160,000 a year, two for every wheel of a skateboard. One goes on each side of the wheel, on the 7.94 mm axle, between a bearing and either the axle nut or the truck's end face. It has to pass side loads to the bearing's inner ring alone, which is 12.5 mm across. The shield and outer ring start just outside that and turn with the wheel or get scraped. The axle's thread is short, so no more than 1 mm of thickness each. Riders take them off and refit them, often wet and gritty.

At this number it has to be a single press stroke, so it is a flat ring blanked in a compound die, then tumbled to take off the burr, phosphated and oiled against rust. The phosphate is porous and does little on its own but hold the oil. Spring steel keeps so thin a ring flat when riders overtighten the nut.

The outside is 11.5 mm, 0.5 mm inside the inner ring's edge all round, so it can't reach the shield even when it sits off centre on the axle. The 8.2 mm bore drops over the 7.94 mm axle by hand. It is 0.76 mm thick, which saves thread for the nut. The rim is 1.65 mm wide, a little over twice the thickness, so it blanks without twisting.

CAD program (CadQuery, mm):

```python
"""Speed washer."""

import cadquery as cq

SPACER_BORE = 8.2
WASHER_D = 11.5
WASHER_T = 0.76

result = (
    cq.Workplane("XY")
    .circle(WASHER_D / 2)
    .circle(SPACER_BORE / 2)
    .extrude(WASHER_T)
)
```
